- A marking rover carries its sprayer on an arm outside the left wall. This part ties that wall to the right one, so that knocks on the sprayer don't fold the thin sheet.
- Datum: hull centre line, 10 mm behind the axle and 298 mm above the road, level with the arm's middle.
- Walls: 1.5 mm aluminium, inner faces 154.9 mm from the datum on each side, closing in by 3.5° a side towards the tail.
- Round the left end: a 5 mm aluminium plate, 74 x 58 mm, welded to the wall's inner face. The arm's foot is bolted to it through the wall, and its window for this part is 31.2 mm wide and 30.6 mm high.
- Worst load, at the left end: 26 N m of twist about the part's own axis and 20 N m of bending about the vertical.
- Cables are tied along its top.
- Needed: 100 a year, joined for life to both walls.

Twist rules here, and a closed section takes it best. A 30 x 30 x 1.5 mm square tube sees 26,000 / (2 x 28.5² x 1.5) = 11 MPa in shear and about 13 MPa in bending, which leaves room for the softening beside the welds. An open angle of the same sheet would twist far more.

6063 tube is stock, so sawing is the only shaping step. Both ends are cut at 3.5° to lie flat on the converging walls, about 310 mm apart along the tube's middle, and are welded there, the left one by way of the 5 mm plate, which spares the thin sheet the arm's load. The flat top gives the cable-tie mounts a place to stick. No holes are needed, which keeps the section whole. It is powder-coated with the hull.

The part in CadQuery (millimetres):

```python
"""Cross tube."""

from math import cos, radians, tan
import cadquery as cq

SHEET = 1.5
HALF_W, TAPER = 157, 3.5
CROSS_Y = 10
CROSS_W = 30


def half_width(y):
    return HALF_W - y * tan(radians(TAPER))


def both_halves(points):
    return points + [(-x, y) for x, y in points[::-1]]


def plan(inset, y0, y1):
    """The hull seen from above, inset from the side plates' outer faces."""
    return both_halves([(half_width(y) - inset / cos(radians(TAPER)), y) for y in (y0, y1)])


y = CROSS_Y
wide = CROSS_W
high = CROSS_W
inset = SHEET

tube = (
    cq.Workplane("XY", origin=(0, -y, 0))
    .polyline(plan(inset, y - wide / 2, y + wide / 2))
    .close()
    .extrude(high / 2, both=True)
    .cut(cq.Workplane("XY").box(400, wide - 2 * SHEET, high - 2 * SHEET))
)

result = tube
```
